- Number: 500 a year.
- Job: the straight member between the shoulder and elbow fittings of a robot arm.
- Datum: the end face at the shoulder.
- Each fitting has a sleeve with a bore of 109.7, 40 deep, and a stop with a bore of 102 behind it. The two stops lie 532 apart.
- Each sleeve has four countersunk M3 holes, 90° apart, 20 mm from its stop. The holes of one sleeve lie in line with those of the other.
- Two hose clamps, 20 wide, go round the member at 71 and 476.
- A Ø11 cable bundle runs inside.
- Load: up to 1,400 N m of bending at the shoulder end, or as much twist.
- It moves with the arm, so mass counts.

Bending and twist both come from any side, which calls for a round hollow section. Drawn 6061 tube of 110 × 4 is sawn to 532 mm, so both ends meet their stops.

Only the ends need accuracy. They are turned to Ø109.5 over 41 mm, which leaves 0.2 mm in the sleeves for adhesive, and the rest keeps its drawn surface for the clamps. A 0.5 mm lead-in helps each end into its sleeve.

The turned end is the weakest section. With its four screw holes it has a modulus of about 30,700 mm³, so 1,400 N m gives 46 MPa, far below the alloy's yield.

Four M3 threads go through the 3.75 mm wall at each end, 20 mm in. That is seven turns of thread, enough for screws that only back up the bond.

The model, in build123d:

```python
"""Upper arm tube."""

from collections import namedtuple
from math import radians, tan
from build123d import *

UPPER_ARM = 820
PITCH = {2: 0.4, 2.5: 0.45, 3: 0.5, 4: 0.7, 5: 0.8, 6: 1, 8: 1.25, 12: 1.75, 16: 2, 20: 1.5}
CLEARANCE = {2.5: 2.9, 3: 3.4, 4: 4.5, 5: 5.5, 6: 6.6, 8: 9, 12: 13.5}
SUNK_HEAD = 2.24  # ISO 10642: head over thread diameter
SUNK_BELOW = 0.3  # a countersunk head lies this far under the face
DRILL_POINT = 140
LEAD_IN = 0.5
SEAL_GAP = 2.5  # between a housing and the next link
BAND_T = 2
PILOT = 2.5  # the reducer's output stands this deep in the output flange
HUB_PILOT = 3  # the reducer's input stands this deep in the rotor shaft
MAGNET_OVER = 2
CASE_SPIGOT = 2
PLATE_T = 4
TRACK_B = 4
RING_HUB_B = 5
RING_B = TRACK_B + RING_HUB_B
STANDOFF = 20
CAP_GASKET_FITTED = 1.5
GearSet = namedtuple("GearSet", "size ratio rated average peak od width pitch_d length hub boss bore")
Reducer = namedtuple("Reducer", "od flange pcd n m depth out_z stub bore out_d out_pcd out_n out_m in_d in_pcd in_m grams")
Motor = namedtuple("Motor", "od stack tall gap_d bore rim slots poles torque peak rpm grams")
Brake = namedtuple("Brake", "od length pcd m screw torque grams")
Bearing = namedtuple("Bearing", "bore od width grams")
Board = namedtuple("Board", "name r stretch hole mount sockets risers plug_h pitch wire pegs", defaults=[()])


class Module:
    """The sizes of one joint module, and the heights along its axis that follow from them."""

    def __init__(self, **sizes):
        self.__dict__.update(sizes)
        gear, motor = self.gear, self.motor
        self.neck_r = self.r - BAND_T
        self.socket_r = self.neck_r - self.neck_wall
        self.room_r = self.r - self.wall
        self.branch = self.shoulder + self.neck
        self.mouth = self.face + SEAL_GAP
        self.offset = self.mouth + self.branch
        self.z_gear = self.mouth + PILOT - gear.out_z
        self.z_seat = self.z_gear - self.case_flange
        self.z_input = self.z_gear - gear.depth - gear.stub
        self.cup_face = self.cup.length - gear.depth  # these three from the reducer's flange
        self.spline_rear = self.cup.hub - gear.depth
        self.spline_front = self.spline_rear + self.cup.width
        self.z_rotor = self.z_input - HUB_PILOT
        self.z_stack = self.z_rotor - MAGNET_OVER - motor.stack
        self.z_bearing = self.z_stack - motor.tall - 3
        self.z_case = self.z_bearing - CASE_SPIGOT
        self.z_brake = self.z_case - self.rear_flange
        self.z_plate = self.z_brake - self.brake.length
        self.z_deck = self.z_plate - PLATE_T
        self.z_motor_ring = self.z_plate - 1
        self.z_shaft_end = self.z_motor_ring - RING_B
        self.z_output_ring = self.z_shaft_end - 1.5
        self.z_board = self.z_deck - STANDOFF
        self.case_bore = motor.od - 2 * motor.rim + 2
        self.case_pcd = (self.case_d + self.case_bore) / 2
        self.tube_top = self.mouth + PILOT + self.web
        self.motor_ring_bore, self.output_ring_bore = self.bearing.bore - 2, self.tube_bearing.bore - 1
        self.cap_l = self.rear - self.seam - CAP_GASKET_FITTED


LARGE_BOARD = Board("Large", 62, 22, 38, 57, {"inner": (-1, -50), "outer": (30, 2), "inner signal": (6, -27), "outer signal": (31, -15), "wrist": (14, -36),
                                              "motor": (-74, 0), "brake": (-72, -22), "encoder": (22, 47)},
                    {"motor": [[(-80, 37), (-73, 42)], [(-93, 20), (-92, -15)], [(-80, -37), (-73, -42)]], "brake": (-52, -58)}, 23, 5.7, 4,
                    pegs=[p for side in (1, -1) for p in ((-1 + side * 8, -53.2), (33.2, 2 + side * 8), (-77.2, side * 10.9))])
CUP_50 = GearSet(50, 120, 688, 1057, 1404, 170, 22, 127, 64, 7, 80, 40)
CUP_40 = GearSet(40, 120, 382, 586, 802, 135, 17, 101.6, 53, 7.4, 64, 32)
LARGE = Module(
    name="Large", r=103, bulge=26, face=104, step=78, seam=106, rear=146, shoulder=106, neck=22, edge=11,
    wall=5, neck_wall=6, ledge=2.5, ring=15, register=175, rim=20, web=10, coupling=(12, 6, 16), cap_m=4, cap_inset=9, speed=120, peak=1400,
    cup=CUP_50, gear=Reducer(195, 16, 184, 24, 6, 62, 32, 6, 52, 142, 122, 16, 8, 70, 61, 4, (6900, 3500, 1400)),
    gear_screw=35, output_screw=20, case_flange=5, case_d=156, rear_flange=10, rear_screws=(6, 4, 20),
    motor=Motor(142, 32, 7, 110, 95, 3, 24, 28, 11, 17, 2400, (1050, 760, 620)), collar=101, hub=20, hub_screw=25,
    bearing=Bearing(50, 65, 7, 51), tube_bearing=Bearing(35, 44, 5, 15), shaft_bore=42, tube=(38, 31), press=0.07, ring_d=62, heat_block=True,
    brake=Brake(110, 28, 98, 4, 40, 14, (1300, 110, 30)), board=LARGE_BOARD, riser=88, lead=8.5)
MEDIUM = Module(
    name="Medium", r=82, bulge=22, face=85, step=66, seam=84, rear=118, shoulder=86, neck=22, edge=9,
    wall=4.5, neck_wall=5.5, ledge=4, ring=12, register=140, rim=17, web=8, coupling=(12, 5, 14), cap_m=4, cap_inset=9, speed=180, peak=650,
    cup=CUP_40, gear=Reducer(154, 11, 147, 24, 4, 43, 25, 5, 36, 104, 88, 16, 6, 60, 52, 4, (3300, 1000, 750)),
    gear_screw=25, output_screw=16, case_flange=4, case_d=128, rear_flange=9, rear_screws=(4, 4, 16),
    motor=Motor(115, 22, 6, 87, 72, 2.8, 24, 28, 4.6, 7.5, 3600, (490, 390, 320)), collar=78, hub=15, hub_screw=20,
    bearing=Bearing(40, 52, 7, 33), tube_bearing=Bearing(25, 32, 4, 7), shaft_bore=30, tube=(28, 22), press=0.06, ring_d=52, heat_block=True,
    brake=Brake(80, 20, 71, 3, 30, 5, (450, 50, 24)), board=LARGE_BOARD, riser=71, lead=8.5)
UPPER_TUBE_D, UPPER_TUBE_WALL = 110, 4
TUBE_SKIM = 0.5
UPPER_ROOT = (8, 82, 26, 66)  # flange thickness, radius and height of the step, length
UPPER_END = (7, 68, 16, 66)
TUBE_SEAT = 40  # a tube's length in its sleeve
TUBE_SCREWS = 4
TUBE_SCREW_M = 3
G_QUARTER, G_EIGHTH = (13.16, 1.337, 11.8), (9.73, 0.907, 8.8)  # G1/4 and G1/8: major diameter, pitch, tap drill
UPPER_TUBE_FROM = LARGE.branch + UPPER_ROOT[3] - TUBE_SEAT
UPPER_TUBE_L = UPPER_ARM - UPPER_TUBE_FROM - (MEDIUM.branch + UPPER_END[3] - TUBE_SEAT)
DOWN = (Align.CENTER, Align.CENTER, Align.MAX)
Holes = namedtuple("Holes", "places kind d depth pitch", defaults=[None])


def around(r, count, z, start=None):
    """Places round a cylinder of radius r, pointing outward."""
    start = 180 / count if start is None else start
    return [Rot(0, 0, start + 360 * k / count) * Pos(r, 0, z) * Rot(0, 90, 0) for k in range(count)]


def tap_drill(holes):
    pipe = {major: size for major, _, size in (G_QUARTER, G_EIGHTH)}
    return pipe.get(holes.d) or round(holes.d - (holes.pitch or PITCH[holes.d]) + 0.001, 1 if holes.d > 3 else 2)


def drilled_depth(holes):
    return holes.depth + 3 * (holes.pitch or PITCH[holes.d]) if holes.kind == "tapped" else holes.depth


def sink_d(m):
    return SUNK_HEAD * m + 2 * SUNK_BELOW


def drill(*patterns):
    over = 0.2
    for holes in patterns:
        with Locations(*[p * Pos(0, 0, over) for p in holes.places]):
            d = CLEARANCE[holes.d] if holes.kind == "sunk" else holes.d
            Cylinder(d / 2, holes.depth + over, align=DOWN, mode=Mode.SUBTRACT)
            if holes.kind == "tapped":
                Cylinder(tap_drill(holes) / 2, drilled_depth(holes) + over, align=DOWN, mode=Mode.SUBTRACT)
            if holes.kind == "blind":
                with Locations((0, 0, -holes.depth - over)):
                    Cone(0, d / 2, d / 2 / tan(radians(DRILL_POINT / 2)), align=DOWN, mode=Mode.SUBTRACT)
            if holes.kind == "sunk":
                Cone(d / 2, sink_d(holes.d) / 2 + over, (sink_d(holes.d) - d) / 2 + over, align=DOWN, mode=Mode.SUBTRACT)


def chamfered(profile):
    """The corners of a turned section. A third number on a point is its chamfer."""
    points = []
    for before, corner, after in zip(profile[-1:] + profile[:-1], profile, profile[1:] + profile[:1]):
        here = Vector(*corner[:2])
        if len(corner) == 2:
            points.append(corner)
        else:
            points += [tuple(here + (Vector(*other[:2]) - here).normalized() * corner[2])[:2] for other in (before, after)]
    return points


def section(profile):
    """Half section of a round piece, from (radius, height) points."""
    with BuildSketch(Plane.XZ) as sketch:
        Polygon(*chamfered(profile), align=None)
    return sketch.sketch


def turned(profile, *patterns):
    with BuildPart() as piece:
        revolve(section(profile), axis=Axis.Z)
        drill(*patterns)
    return piece.part


def seat_r(tube_d):
    return (tube_d - TUBE_SKIM) / 2


def tube_seat(tube_d, wall, end, way):
    """The turned end of a tube, from its bore to its drawn outside; way is +1 at the lower end."""
    shoulder = end + way * (TUBE_SEAT + 1)
    return [(tube_d / 2 - wall, end), (seat_r(tube_d), end, LEAD_IN), (seat_r(tube_d), shoulder), (tube_d / 2, shoulder)]


def upper_tube_profile():
    return tube_seat(UPPER_TUBE_D, UPPER_TUBE_WALL, 0, 1) + tube_seat(UPPER_TUBE_D, UPPER_TUBE_WALL, UPPER_TUBE_L, -1)[::-1]


def upper_tube_holes():
    return [Holes(around(seat_r(UPPER_TUBE_D), TUBE_SCREWS, z), "tapped through", TUBE_SCREW_M, UPPER_TUBE_WALL + 1) for z in (TUBE_SEAT / 2, UPPER_TUBE_L - TUBE_SEAT / 2)]


result = turned(upper_tube_profile(), *upper_tube_holes())
```
